This lever turns a lead screw nut's travel into the swing of a camera arm; 150 a year, greased, in a sealed housing.

Datum is the arm's shaft, 14 mm. The nut is 18 wide, its top 12 below the axis. It carries an 11 mm roller each side, from 9.1 to 15.8 off the middle. Roller centres run 21 below the axis, from 13.1 behind it to 27.8 ahead, and must swing the shaft 87°. Two torque-limiting rings, 14 × 15.5 × 10, join lever and shaft and slip at 22 N m together. A 5 mm pin, 22 long, crosses the shaft at mid-width. With the rollers at the rear end of their run it points straight down; when the rings slip its lower end must swing 27° backward, then stop.

Room: walls 16 either side, roof 15 above, floor 40 below. A block stands 35 ahead, its top 10 below the axis; a lug stands 30 behind.

A slot pointing straight at the shaft would give only 85° over this travel. Set 3 mm forward of the axis, it gives the full 87°.

At 22 N m and a lever of 20.8 mm the rollers press with 1,060 N, or 530 N a side. On a line 6.6 long that is about 520 MPa of contact pressure in 6061, which would dent, so I mill the lever from 42CrMo4.

Two cheeks, each 6.6 thick, straddle the nut with 0.2 clearance. Their slots are 11.06 wide and open at the end. The prongs taper from about 7 in front and 8 behind to 3; with the roller near the tip the root sees about 90 MPa.

The hub, 22 across, has a 15.5 counterbore 10 deep at each end for the rings, and a 14 mm land between them. A 10 mm cross hole through that land, centred 25.5° from the slot, gives the 5 mm pin its 27° and then stops it.

CAD program (build123d, mm):

```python
"""Lift lever."""

from functools import cache
from math import acos, cos, radians, sin, tan
from build123d import *

LIFT_ROOM = (16, -6, 152)  # half width, front, back
LIFT = 39
PIVOT_H = 44
LIFT_SHAFT_D = 14
SCREW_H = 23
NUT_HALF = 9
ROLLER_D = 11
LEVER_HUB_R, LEVER_L, LEVER_OFFSET, PRONG_ROOT, PRONG_TIP = 11, 36.5, 3, 7, 3  # the slot runs ahead of the shaft by the offset
LEVER_H, LEVER_HALF, CHEEK_IN = PIVOT_H - SCREW_H, LIFT_ROOM[0] - 0.2, NUT_HALF + 0.2
CLUTCH_D, CLUTCH_L, FOLD, FOLD_HOLE = 15.5, 10, 27, 10  # the overload clutch's tolerance rings; it lets the arm fold by FOLD degrees
Z = Vector(0, 0, 1)
CUT = Mode.SUBTRACT


def polar(radius, angles):
    return [(radius * cos(radians(a)), radius * sin(radians(a))) for a in angles]


def outline(*corners):
    """A face through corners (u, v) or (u, v, fillet radius)."""
    points, stops = [Vector(*c[:2]) for c in corners], []
    for k, (point, corner) in enumerate(zip(points, corners)):
        back, on = (points[k - 1] - point).normalized(), (points[(k + 1) % len(points)] - point).normalized()
        if len(corner) > 2:
            half = acos(back.dot(on)) / 2
            reach, sag = corner[2] / tan(half), corner[2] / sin(half) - corner[2]
            stops.append((point + back * reach, point + (back + on).normalized() * sag, point + on * reach))
        else:
            stops.append((point,))
    edges = []
    for stop, after in zip(stops, stops[1:] + stops[:1]):
        if len(stop) == 3:
            edges.append(Edge.make_three_point_arc(*stop))
        if (after[0] - stop[-1]).length > 1e-6:
            edges.append(Edge.make_line(stop[-1], after[0]))
    face = Face(Wire(edges))
    return face if face.normal_at().Z > 0 else -face


def oblong(u0, u1, v0, v1, radius=0):
    return outline(*[(u, v, radius) if radius else (u, v) for u, v in ((u0, v0), (u1, v0), (u1, v1), (u0, v1))])


def at_holes(points, way):
    return Locations(*[Plane(p, z_dir=way) for p in points])


def drill(points, way, d, depth, mode=CUT):
    with at_holes(points, way):
        Cylinder(d / 2, depth, align=(Align.CENTER, Align.CENTER, Align.MIN), mode=mode)


def countersink(points, way, d, mouth):
    with at_holes(points, way):
        Cone(mouth / 2, d / 2, (mouth - d) / 2, align=(Align.CENTER, Align.CENTER, Align.MIN), mode=CUT)


def lead_in(points, way, d):
    countersink(points, way, d, d + 0.8)


@cache
def make_lift_lever():
    """X runs down its slot and Y forward; the nut lies between its two cheeks, with a roller in the slot of each.
    Two tolerance rings in its bore lift the arm and slip at 22 N m, so that a jammed arm folds when the tether is hauled in, with or without power.
    The shaft's cross pin lies against one side of the wide hole: it pulls the arm down, limits the fold, and marks the place that the arm is lifted back to."""
    slot, neck = ROLLER_D / 2 + 0.03, LEVER_H - ROLLER_D / 2 - 0.5
    fore, aft, pin = LEVER_OFFSET + slot, LEVER_OFFSET - slot, Vector(*polar(1, [LIFT - FOLD / 2])[0])
    with BuildPart() as lever:
        cheek = outline((-LEVER_HUB_R, -LEVER_HUB_R, LEVER_HUB_R), (LEVER_H, -LEVER_HUB_R, 10), (LEVER_L, aft - PRONG_TIP, 1.5), (LEVER_L, aft, 0.8), (neck, aft, slot), (neck, fore, slot),
                        (LEVER_L, fore, 0.8), (LEVER_L, fore + PRONG_TIP, 1.5), (LEVER_H, fore + PRONG_ROOT, 10), (0, LEVER_HUB_R), (-LEVER_HUB_R, LEVER_HUB_R, LEVER_HUB_R))
        extrude(cheek, LEVER_HALF, both=True)
        with BuildSketch():
            add(oblong(0, LEVER_L + 1, -LEVER_L, LEVER_L))
            Circle(LEVER_HUB_R, mode=CUT)
        extrude(amount=CHEEK_IN, both=True, mode=CUT)
        drill([(0, 0, -LEVER_HALF)], Z, LIFT_SHAFT_D, 2 * LEVER_HALF)
        for way in (-1, 1):
            drill([(0, 0, way * LEVER_HALF)], -way * Z, CLUTCH_D, CLUTCH_L)
            lead_in([(0, 0, way * LEVER_HALF)], -way * Z, CLUTCH_D)
        drill([pin * (LEVER_HUB_R + 1)], -pin, FOLD_HOLE, 2 * LEVER_HUB_R + 2)
    return lever.part


result = make_lift_lever()
```
